Two leg looms, each 4.5 mm thick, run down through the pelvis of a walking robot at x ±4.5 mm, and this part must keep them off sheet edges and stop any tug from the legs before it reaches the plugs above. From the top of the lower plate, with y rearward: that plate is 4 mm thick, with a window x ±13, y -22 to -11 and 4 mm corners; the upper plate's underside is at 34 mm, and it is 3 mm thick, with a window x ±15 whose front edge is at y -22, also with 4 mm corners. A battery carrier's face stands at y -14 from 1.5 mm up, but it is cut away over x ±11, where the battery's strap stands at y -13. A foam marker stands at y -26. Four are needed a year.

A collar, a wall and a tongue in one piece suit powder-printed nylon, which needs no tool and has no sharp metal edge to cut a lead.

The collar fills the lower window with 0.3 mm of play and stands 2 mm out below, its inner rim rounded by 1 mm. The wall is 2 mm thick and 36 mm wide. That is wider than either window, so the two plates trap it and it needs no screws. A 22 mm tongue passes between the corner radii of the upper window and covers its front edge.

Each loom is tied to the wall through two 3 mm holes, 8 mm apart. At one height the inner holes of the two ties would run into each other, so the ties sit at 22 and 12 mm. A loom with a 1 mm tie takes 5.5 mm of the 6.7 mm between wall and battery strap, or of 6.4 mm when the guide sits back by its play.

CAD program (build123d, mm):

```python
"""Loom guide. It stands on the pelvis plate at z = 0, shut in under the hip deck. Its collar lines the pelvis window, and its wall the front edge of the deck's."""

from types import SimpleNamespace
from build123d import *

STOUT = 2.5
PLATE = 3
SLAB = 4
PRINT_PLAY = 0.3  # between a printed piece and the plates that it lies between
LARGE = SimpleNamespace(name="Leg", half=20.1, head=13, tail=48.1, corner=5, flange=17, cover=20.5, face=23.5, horn=28, circle=22, eye=10, m=2.5,
                        row=17.3, stations=(8, 30), end=45.3, end_row=11, cover_end=42, back=(17, 38, 22), socket=28, hub=10, saddle=23.2, ribs=5)
YOKE_RISE = 32
THRUST_WASHER = 1
THRUST_CAGE = 2
THRUST_SEAT = 3
SHIM = 0.5  # under the hip's thrust bearing; it cancels out of this part's sizes
THRUST_HIGH = SHIM + THRUST_WASHER + THRUST_CAGE + THRUST_SEAT
CUP_FLOOR = SLAB + THRUST_HIGH - (LARGE.face - LARGE.flange)
TIE_HOLE = 3
TIE_SPAN = 8
YAW_Z = YOKE_RISE + STOUT + CUP_FLOOR + LARGE.face  # middle of the hip yaw servos
PELVIS_Z, HIP_DECK_Z = YAW_Z - LARGE.flange - SLAB, YAW_Z + LARGE.flange
PELVIS_WINDOWS, WINDOW_CORNER = [(-13, 13, -22, -11), (-15, 15, 3, 35)], 4  # the loom guide lines the first
GUIDE_WALL, GUIDE_RIM, GUIDE_HALF, GUIDE_PROUD, GUIDE_EDGE = 2, 1.5, 18, 2, 1  # the leg looms are tied to its wall; their MR30 plugs pass its bore
GUIDE_FACE = PELVIS_WINDOWS[0][2] + PRINT_PLAY + GUIDE_WALL
LOOM_X, LOOM_TIES_Z = 4.5, {1: 22, -1: 12}  # each loom's tie, over the pelvis plate
HIP_DECK_WINDOWS = [(-15, 15, -22, 25), (-15, 15, 31, 70)]


def area(x0, x1, y0, y1, corner=0):
    """A rectangle between its limits."""
    with BuildSketch() as sketch:
        with Locations(((x0 + x1) / 2, (y0 + y1) / 2)):
            RectangleRounded(abs(x1 - x0), abs(y1 - y0), corner) if corner else Rectangle(abs(x1 - x0), abs(y1 - y0))
    return sketch.sketch


def tab(x0, x1, y0, y1, corner=2):
    """A rectangle whose two corners at y1 are rounded."""
    with BuildSketch() as sketch:
        add(area(x0, x1, y0, y1))
        fillet(sketch.vertices().group_by(Axis.Y)[-1 if y1 > y0 else 0], corner)
    return sketch.sketch


def holes(points, d):
    with BuildSketch() as sketch:
        with Locations(*points):
            Circle(d / 2)
    return sketch.sketch


def tie_holes(x, y):
    return holes([(x - TIE_SPAN / 2, y), (x + TIE_SPAN / 2, y)], TIE_HOLE)


_, half, front, back = PELVIS_WINDOWS[0]
half, front, back, corner = half - PRINT_PLAY, front + PRINT_PLAY, back - PRINT_PLAY, WINDOW_CORNER - PRINT_PLAY
high, tongue = HIP_DECK_Z - PELVIS_Z - SLAB, HIP_DECK_WINDOWS[0][1] - WINDOW_CORNER
with BuildPart() as guide:
    with BuildSketch():
        add(area(-half, half, front, back, corner))
        add(area(GUIDE_RIM - half, half - GUIDE_RIM, GUIDE_FACE, back - GUIDE_RIM, corner - GUIDE_RIM), mode=Mode.SUBTRACT)
    extrude(amount=-SLAB - GUIDE_PROUD)
    fillet(guide.faces().sort_by(Axis.Z)[0].inner_wires()[0].edges(), GUIDE_EDGE)
    with BuildSketch(Plane.XZ.offset(-front)):
        add(area(-GUIDE_HALF, GUIDE_HALF, 0, high - PRINT_PLAY))
        add(tab(-tongue, tongue, 0, high + PLATE + GUIDE_PROUD))
        for side, z in LOOM_TIES_Z.items():
            add(tie_holes(side * LOOM_X, z), mode=Mode.SUBTRACT)
    extrude(amount=-GUIDE_WALL)

result = guide.part
```
